Rear jaw of a self-centring engraving vice; 500 a year. Datum: the bed's top face (z 0), its centreline (x 0) and the vice's middle (y 0, rearward positive). Sizes in mm.

- Bed rails: 42 wide down to z −0.7, then undercut at 60° to z −7.5. The jaw slides 68 along them.
- A loose wear strip, 4 thick measured level, fills the left side of the guide. Two M4 screws from the left press it at y 6.5 and 30.5, z −3.4.
- Drive nut: upright pin, 15 in diameter, at y 18.5, reaching z 13.
- Work jig: lies at z 33 on two 5 mm pins at x ±28.5, y 17.5.
- The opposite jaw's jig closes to y 0.
- Clamping: 500 N on the jig at z 38, pushing rearward; the nut pulls with 830 N at z −10. Work weighs up to 10 kg.
- Chips and cutting dust.

The two forces tilt the jaw with 500 × 38 + 830 × 10 = 27 N m. Guide length resists that, so the foot is 35 mm long. If a third of it bears at each end, each end carries 27,300 / 23 = about 1,200 N.

The outline is the same across the whole 68 mm width, so I saw it from a 6061 extrusion and mill only what runs the other way. It slopes from the long foot up to a 13 mm land that carries the jig. In front of the land the top is 3 mm lower.

The dovetail is milled with 0.05 mm of play on the right flank and room for the strip on the left. The nut's hole is 15.05 mm, blind, and 0.3 mm deeper than the nut reaches. The pin holes are reamed 0.03 mm under size for a press fit. Two pockets are milled in the back. Anodising protects the sliding faces.

CAD program (CadQuery, mm):

```python
"""Rear jaw. x and y are the brief's; z is measured from the bench, so the bed's top face, the brief's z 0, is at z 45."""

import math
import cadquery as cq

BED_Z = (24, 45)
RAIL_HALF = 21
DOVETAIL, RAIL_LAND, GIB_T = 60, 0.7, 4
JAW_HALF, JAW_Y, JAW_Z, JAW_NUT_Y, JAW_NUT_D, JAW_NUT_TOP = 34, (1, 36), (38.3, 78), 18.5, 15, 58
GIB_SCREWS_Y, GIB_SCREW_Z, GIB_SEAT = (6.5, 30.5), 41.6, 22.2
PINS_X, PIN_Y, PIN_D = (-28.5, 28.5), 17.5, 5
DRILL_POINT = 140
PRESS = 0.03


def tan(degrees):
    return math.tan(math.radians(degrees))


def flank(z):
    """Half the width of the bed's dovetail at a height."""
    return RAIL_HALF - (BED_Z[1] - RAIL_LAND - z) / tan(DOVETAIL)


JAW_POCKETS, JAW_POCKET_Y, JAW_POCKET_Z, JAW_PLAY = ((-29, -5), (5, 29)), 27.5, 52, 0.05


def jaw_section():
    near, far = JAW_Y
    return [(near, JAW_Z[0]), (far, JAW_Z[0]), (far, 49), (24, JAW_Z[1] - 4), (24, JAW_Z[1]), (11, JAW_Z[1]), (11, JAW_Z[1] - 3), (near, JAW_Z[1] - 3)]


def jaw_slot(z):
    """The two sides of the jaw's dovetail at a height."""
    return -flank(z) - GIB_T - JAW_PLAY, flank(z) + JAW_PLAY


def pin_hole(x):
    """A reamed hole with a lead-in, and the drilled core under it."""
    r, sink, depth = (PIN_D - PRESS) / 2, (PIN_D + 0.6) / 2, 10.5
    core = round(2 * r - 0.2, 1) / 2
    tip = depth + 1 + core * tan(90 - DRILL_POINT / 2)
    profile = [(0, 0), (sink, 0), (r, r - sink), (r, -depth), (core, -depth), (core, -depth - 1), (0, -tip)]
    return (
        cq.Workplane("XZ", origin=(x, PIN_Y, JAW_Z[1]))
        .polyline(profile).close()
        .revolve(360, (0, 0, 0), (0, 1, 0))
    )


low, high = JAW_Z[0] - 1, BED_Z[1]
slot = [(x, low) for x in jaw_slot(low)] + [(x, high) for x in jaw_slot(high)[::-1]]

part = cq.Workplane("YZ").polyline(jaw_section()).close().extrude(JAW_HALF, both=True)
part = part.cut(cq.Workplane("XZ").polyline(slot).close().extrude(40, both=True))

for x0, x1 in JAW_POCKETS:
    pocket = (
        cq.Workplane("XY", origin=(x0, JAW_POCKET_Y, JAW_POCKET_Z))
        .box(x1 - x0, 50 - JAW_POCKET_Y, JAW_Z[1] - JAW_POCKET_Z, centered=False)
        .edges("|Z").fillet(5.5)
    )
    part = part.cut(pocket)

# nut
under = cq.Plane(origin=(0, JAW_NUT_Y, BED_Z[1]), xDir=(1, 0, 0), normal=(0, 0, -1))
part = (
    part.copyWorkplane(cq.Workplane(under))
    .pushPoints([(0, 0)])
    .cskHole(JAW_NUT_D + 0.05, JAW_NUT_D + 1, 90, depth=JAW_NUT_TOP + 0.3 - BED_Z[1])
)

# pins
for x in PINS_X:
    part = part.cut(pin_hole(x))

# gib screws, M4: threads are plain at the major diameter
gib_screws = (
    cq.Workplane("YZ", origin=(-JAW_HALF, 0, 0))
    .pushPoints([(y, GIB_SCREW_Z) for y in GIB_SCREWS_Y])
    .circle(4 / 2)
    .extrude(JAW_HALF - GIB_SEAT + 0.5)
)
part = part.cut(gib_screws)

result = part
```
